Beyond the end of each corner arm, a drone carries a thin marker line and a small fan. Design what holds them. It is bonded into a plug with an 8.1 mm bore, which begins 20 mm inside the arm's end and finishes 14 mm outside it. The fan's mount is bonded on 65 mm from the arm's end and pushes 6 N sideways. The line, 1.5 mm thick, is tied 160 mm from the arm's end. People will catch the line or lean on the tip when they carry the craft, so allow 100 N sideways at the line without lasting bend. Weight at the tip should be small. It lives outdoors; 48 a year.

The handling load decides this part. From the plug's nose to the line is 146 mm, so 100 N makes 14.6 N m. In a solid rod of 7.94 mm that is about 297 MPa. 7075-T6 yields near 500 MPa and springs back; 6061-T6 yields near 275 MPa and would stay bent. The fan's 6 N adds only some 6 MPa.

Stock rod of that diameter fits the 8.1 mm bore with room for adhesive, so nothing needs turning. It is sawn to 183 mm, which puts 32 mm in the plug and 5 mm beyond the line.

One 2.5 mm cross hole takes the line. It sits near the free end, where there is almost no bending to weaken. Tumbling takes the burrs off the hole's rim, which would otherwise fray the line.

CAD program (build123d, mm):

```python
"""Tip rod. x runs outward from the rod's inner end; the arm's end lies at x = 18."""

from build123d import *

ROD_D, ROD_LEN, ROD_EYE = 7.938, 183, 2.5
ROD_EYE_AT = ROD_LEN - 5
CUT = Mode.SUBTRACT


def round_bar(d, z0, z1, at=((0, 0),), plane=Plane.XY, mode=Mode.ADD):
    with BuildSketch(plane.offset(min(z0, z1))) as outline:
        with Locations(*at):
            Circle(d / 2)
    extrude(outline.sketch, amount=abs(z1 - z0), mode=mode)


def bore(d, z0, z1, at=((0, 0),), plane=Plane.XY):
    round_bar(d, z0, z1, at, plane, CUT)


with BuildPart() as part:
    round_bar(ROD_D, 0, ROD_LEN, plane=Plane.YZ)
    bore(ROD_EYE, -ROD_D, ROD_D, [(ROD_EYE_AT, 0)], Plane.XZ)

result = part.part
```
